Patients rest their chin, with about 50 N, on a housing at the front of a ward robot while a probe measures the activity at their throat. The housing closes against an upright plate. From that plate's front face and the camera's centre line: the camera is 20 mm square and ends 52 mm ahead; the probe's 30 mm nose is centred 28 mm below and ends 43 mm ahead. Two spacers, 44 mm to each side and 6 mm below, have shoulders 40 mm ahead, with M4 studs 6 mm long. The tray's opening round the housing is 127 mm wide, ends 48.5 mm below the camera's centre and has lower corners of 34 mm radius. The camera needs a clear window. It is wiped daily with disinfectant. Yearly need: 300.

A closed, wipeable shell with inner bosses suits injection moulding, in PC-ABS with a 3 mm wall. Common PC-ABS can crack under load where disinfectant wets it, so the grade ordered must be one that its maker rates for the ward's disinfectants. It is 126 mm wide at its open back, so 0.5 mm is left to the tray on each side there; the draft widens this to 1.2 mm where the rounding of the front edges begins. It is 52 mm deep, which puts the inside of its front wall 49 mm from the plate, 6 mm beyond the probe's nose.

The top is hollowed by 6 mm between two rounded horns, which centres the chin. Front edges are rounded by up to 12 mm for skin and cloths. A round boss of 39 mm stands 3 mm proud in front of the camera, with a 22 mm square hole for a window.

Two bosses of 10 mm hang from the front wall, bored 5.6 for M4 threaded inserts, so no screw shows in front. Sides and bosses have 1 degree of draft toward the open back, and the tool needs no slides.

The model, in CadQuery:

```python
"""Pod.

The front is -y and z is up. The plate's front face lies at y = -241, the camera's centre line at x = 0, z = 904.
"""

import math
import cadquery as cq

WALL = 3  # formed and moulded covers
DRAFT = 1
POD_W, POD_Z, POD_TOP, POD_DIP, POD_FRONT, POD_BACK, POD_R = 126, 856, 936, 8, -293, -241, 34
POD_WINDOW, POD_WINDOW_Z, POD_BOSS_D = 22, 904, 42
POD_FIXING, POD_SPACER_L = (44, 898), 40
INSERT_D = 5.6
INSERT_BOSS_D = 10


def pod_outline(inset=0):
    """The pod from the front: round below, and hollowed on top as a chin rest."""
    half = POD_W / 2
    slope = (4 + POD_DIP) / (half - 22)
    drop = inset * math.hypot(1, slope)
    side = half - inset
    bottom = POD_Z + inset
    peak = POD_TOP + 4 - slope * inset - drop
    dip_x, dip_z = 22 + (drop - inset) / slope, POD_TOP - POD_DIP - inset
    corners = [(side, bottom), (side, peak), (dip_x, dip_z), (-dip_x, dip_z), (-side, peak), (-side, bottom)]
    return (
        cq.Sketch()
        .polygon([*corners, corners[0]])
        .vertices(">>Y[-2]")
        .fillet(40 + inset)
        .reset()
        .vertices("<Y")
        .fillet(POD_R - inset)
        .reset()
        .vertices(">Y")
        .fillet(17 - inset)
        .reset()
    )


def pod_form(inset):
    form = (
        cq.Workplane("XZ", origin=(0, POD_BACK + inset, 0))
        .placeSketch(pod_outline(inset))
        .extrude(POD_BACK - POD_FRONT, taper=DRAFT)
        .faces("<Y")
        .edges()
        .fillet(12 - inset)
    )
    # the round boss about the window
    boss = (
        cq.Workplane("XY", origin=(0, POD_FRONT, POD_WINDOW_Z))
        .polyline([
            (0, 6 + inset),
            (POD_BOSS_D / 2 - inset, 6 + inset),
            (POD_BOSS_D / 2 - 2 - inset, inset - 3),
            (0, inset - 3),
        ])
        .close()
        .revolve(360, (0, 0), (0, 1))
        .faces("<Y")
        .edges()
        .fillet(4 - inset)
    )
    return form.union(boss)


POD_BOSSES = [POD_FIXING, (-POD_FIXING[0], POD_FIXING[1])]


def insert_bosses(depth, root=2):
    """For threaded inserts, cored that deep to the wall; their free ends lie on the spacers."""
    plane = cq.Workplane("XZ", origin=(0, POD_BACK - POD_SPACER_L, 0))
    bosses = plane.pushPoints(POD_BOSSES).circle(INSERT_BOSS_D / 2).extrude(depth + root, taper=-DRAFT)
    cores = plane.pushPoints(POD_BOSSES).circle(INSERT_D / 2).extrude(depth)
    return bosses.cut(cores)


window = (
    cq.Workplane("XZ", origin=(0, POD_FRONT - 4, POD_WINDOW_Z))
    .rect(POD_WINDOW, POD_WINDOW)
    .extrude(-6)
    .edges("|Y")
    .fillet(2)
)

result = (
    pod_form(0)
    .cut(pod_form(WALL))
    .cut(window)
    .union(insert_bosses(POD_BACK - POD_SPACER_L - POD_FRONT - WALL))
)
```
